Three of these hold two gear plates apart and parallel in a small gearbox. Datum: the rear face of the front plate, measured backward.

- Front plate: 1.2 mm thick, with a 2.0 mm hole that opens to 2.3 mm at the datum. It is lowered over three posts and two gear pins at once, and lifts off for service.
- Rear plate: from 14.1 to 15.3 mm, with a 2.0 mm hole. It must keep the post when the front plate is off.
- Base: from 15.3 to 19.3 mm, with a 2.1 mm hole. The posts locate the plates on it.
- A gear 16.5 mm across turns 10.5 mm from the post's axis.
- Load: up to about 380 N of clamping along a post, as the three share the clamp unevenly. The clamp bears on the front plate and must not reach the post's end.
- Greased, indoors.
- 150,000 a year.

At 150,000 a year this should be one short turning job, so it is free-cutting brass rod with a peg at each end.

The body is 3.5 mm across and 14.1 mm long between its shoulders, which sets the plates' spacing. It stays 0.5 mm clear of the gear. With the plate hole's chamfer taken off, the front shoulder bears on about 5.5 mm², so 380 N gives about 70 MPa, which brass carries.

The two pegs differ because their jobs do. The front one is 1.95 mm, which leaves 0.05 mm of room, so that the plate can find five fits at once. It is 1.1 mm long and ends 0.1 mm inside the plate, clear of the clamp. The rear one is 2.03 mm and presses into its plate. It runs on for 2 mm into the base's 2.1 mm hole and serves there as a dowel. Both ends are chamfered by 0.3 mm as a lead-in.

CAD program (CadQuery, mm):

```python
"""Post. z = 0 is the shoulder under the front plate."""

import cadquery as cq

BUSH_PRESS = 0.03
LEAD_IN = 0.3
PLATE_T = 1.2
CAGE_L = 16.5
POST_D = 3.5
POST_PEG_D = 2
POST_HEAD_L, POST_FOOT_L = 1.1, 3.2  # the foot goes on into the base as a dowel
POST_PLAY = 0.05  # off the head peg: the front plate has as much room on the posts as on the pins
POST_L = CAGE_L - 2 * PLATE_T

r, head, foot, end = POST_D / 2, (POST_PEG_D - POST_PLAY) / 2, (POST_PEG_D + BUSH_PRESS) / 2, POST_L + POST_FOOT_L

post = (
    cq.Workplane("XZ")
    .polyline([
        (0, -POST_HEAD_L),
        (head - LEAD_IN, -POST_HEAD_L),
        (head, LEAD_IN - POST_HEAD_L),
        (head, 0),
        (r, 0),
        (r, POST_L),
        (foot, POST_L),
        (foot, end - LEAD_IN),
        (foot - LEAD_IN, end),
        (0, end),
    ])
    .close()
    .revolve(360, (0, 0, 0), (0, 1, 0))
)

result = post
```
